A pool robot's pump hangs under its dome, and two of these hold it there. They must press it firmly up into its saddles, with no rattle, because a dowel on top takes thrust and torque only while the pump stays up. The unit weighs about 3 kg, so each carries 15 N at rest.

From the pump's axis: the housing is a plain cylinder of 83 mm. The dome offers two bosses for 4.2 x 19 mm screws, 52 mm to either side, their faces 48 mm above the axis. Along the housing there are 15 mm free between a terminal box and the screw lugs. Keep within 50 mm below the axis, as the filter lies there.

Screws go in from below with the dome upside down. The place floods with chlorinated water. Yearly need: 40,000.

The piece is a U that hugs the housing from below, with an ear on each side for its screw. PP with 30% glass stands pool water and is stiff enough to hold a clamping force.

The band is 3 mm thick and follows the housing at 41.5 mm radius, then runs straight up both sides. Its lowest point is 44.5 mm below the axis. At 12 mm wide it fits the 15 mm gap with room on both sides.

The clamping comes from one dimension. The ears' tops lie 47.6 mm above the axis, 0.4 mm short of the bosses. When the screws draw them up, ears and band give by that much together, and press the housing into its saddles.

The ears are 3.5 mm thick, which leaves over 15 mm of screw in the bosses. The mould opens along the pump's axis, with a slide for the two 4.6 mm screw holes.

The part in CadQuery (millimetres):

```python
"""Motor strap."""

import cadquery as cq

PUMP_Z = 183
HOUSING_R = 41.5
STRAP_W = 12
STRAP_T = 3
STRAP_SCREW_X = 52
STRAP_BOSS_Z = 231
STRAP_EAR_T, STRAP_DRAW = 3.5, 0.4  # the screws draw the ears up by so much
BIG = (4.2, 3.3, 4.6, 9)
BOTH = (1, -1)

top = STRAP_BOSS_Z - STRAP_DRAW - PUMP_Z
outer_r = HOUSING_R + STRAP_T
ear_x = STRAP_SCREW_X + 6

strap = (
    cq.Workplane("XZ")
    .moveTo(-ear_x, top)
    .lineTo(-ear_x, top - STRAP_EAR_T)
    .lineTo(-outer_r, top - STRAP_EAR_T)
    .lineTo(-outer_r, 0)
    .threePointArc((0, -outer_r), (outer_r, 0))
    .lineTo(outer_r, top - STRAP_EAR_T)
    .lineTo(ear_x, top - STRAP_EAR_T)
    .lineTo(ear_x, top)
    .lineTo(HOUSING_R, top)
    .lineTo(HOUSING_R, 0)
    .threePointArc((0, -HOUSING_R), (-HOUSING_R, 0))
    .lineTo(-HOUSING_R, top)
    .close()
    .extrude(STRAP_W / 2, both=True, taper=0.6)
)

screws = (
    cq.Workplane("XY", origin=(0, 0, top))
    .pushPoints([(i * STRAP_SCREW_X, 0) for i in BOTH])
    .circle(BIG[2] / 2)
    .extrude(5, both=True)
)

result = strap.cut(screws)
```
